A forearm rest turns 30° each way on a bar 35 mm high, and this part is its axle. Plastic bushes of 12 mm bore line the bar, with 1 mm flanges above and below; under them come two 1 mm rings and a wave washer 0.8 mm high, to be held by the axle. A 6 mm stop peg stands 17 mm from the axis and 4 mm above the upper flange. The rest has two M4 screws, one on the axis and one 14.5 mm out, which in mid-swing lies 34° off the point opposite the peg, to one side for left arms and to the other for right arms. A hand may press 200 N on the rest's end, 50 mm off the axis. The need is 200 a year, left and right together; sweat and disinfectant reach it.

One shape should serve both arms, so the disc under the rest has two outer M4 threads, 34° either side, and each rest uses one. The disc is 38 mm across and 5 mm thick, and lies on the upper bush's flange.

The pin is 11.95 mm, which gives 0.05 mm of play in the bushes. A press on the rest's end bends it with 200 N × 50 mm = 10 N m, about 60 MPa. Rings, washer, flanges and bar add up to 39.8 mm, and a groove there takes a clip, which keeps the wave washer pressed for a light drag.

The disc's rim has a notch whose flanks meet the peg. It opens 40° each way: 30° of swing plus half the peg's width. Stainless 303 turns freely and resists sweat; pin, disc and groove come from the lathe, and the notch is milled afterwards.

The part in build123d (millimetres):

```python
"""Cuff pivot. A pin under a disc, whose underside is z = 0. The flanks of its notch meet the bar's peg; the left shell takes one outer thread, the right shell the other."""

import math
from build123d import *

PITCH = {3: 0.5, 4: 0.7, 5: 0.8, 6: 1, 8: 1.25, 10: 1.5}
CORE = {3: 2.5, 4: 3.3, 5: 4.2, 6: 5, 8: 6.8, 10: 8.5}
END_CHAMFER = 1
PIN_TIP = 3.5
SPLAY = 34
FOREARM = 35
CUFF_SWING, CUFF_PIN_D, CUFF_PIN_PLAY, CUFF_SHIM_T = 30, 12, 0.05, 1
DISC_D = 38
DISC_T = 5
DISC_PEG_R = 17
DISC_NOTCH_R = 13.5
DISC_CORNER = 2.2
DISC_SCREW_R = 14.5
UP = (0, 0, 1)
ON, UNDER = (Align.CENTER, Align.CENTER, Align.MIN), (Align.CENTER, Align.CENTER, Align.MAX)


def bore(d, depth):
    Cylinder(d / 2, depth, align=UNDER, mode=Mode.SUBTRACT)


def tapped(d, depth):
    """A blind thread, with its core hole three pitches deeper."""
    bore(d, depth)
    bore(CORE[d], depth + 3 * PITCH[d])


def disc_notch(outside):
    """The room in which the peg swings, out to this radius."""
    flank = CUFF_SWING + math.degrees(math.asin(SPRING_PIN_D / 2 / DISC_PEG_R))
    with BuildSketch() as notch:
        with BuildLine():
            root, rim = [CenterArc((0, 0), r, -90 - flank, 2 * flank) for r in (DISC_NOTCH_R, outside)]
            for end in (0, 1):
                Line(root @ end, rim @ end)
        make_face()
        fillet(vertices(), DISC_CORNER)
    return notch.sketch


E_CLIP = {6.35: (5, 11, 0.7), 8: (6, 12, 0.7), 12: (9, 18.5, 1.1)}  # DIN 6799 by pin: groove, outside, thickness
FLANGED_BUSH_T = 1  # flange thickness
SPRING_PIN_D = 6  # nominal diameter: that of the drilled hole
WAVE_WASHER_HIGH = 0.8  # working height, as drawn; it is 1.38 when free
CUFF_GRIP = FOREARM + 2 * (FLANGED_BUSH_T + CUFF_SHIM_T) + WAVE_WASHER_HIGH  # from the disc to the clip; the shims are picked to suit the tube
CUFF_GROOVE_W = E_CLIP[CUFF_PIN_D][2] + 0.05

groove, _, t = E_CLIP[CUFF_PIN_D]
with BuildPart() as pivot:
    Cylinder(DISC_D / 2, DISC_T, align=ON)
    Cylinder((CUFF_PIN_D - CUFF_PIN_PLAY) / 2, CUFF_GRIP + PIN_TIP, align=UNDER)
    chamfer(pivot.edges().group_by(Axis.Z)[0], END_CHAMFER)
    with BuildSketch(Plane.XY.offset(-CUFF_GRIP - t)):
        Circle(CUFF_PIN_D)
        Circle(groove / 2, mode=Mode.SUBTRACT)
    extrude(amount=CUFF_GROOVE_W, mode=Mode.SUBTRACT)
    extrude(disc_notch(DISC_D), amount=DISC_T, dir=UP, mode=Mode.SUBTRACT)
    with Locations((0, 0, DISC_T)):
        tapped(4, 7)
    with Locations(*[Rot(0, 0, s * SPLAY) * Pos(0, DISC_SCREW_R, DISC_T) for s in (-1, 1)]):
        bore(4, DISC_T)  # M4

result = pivot.part
```
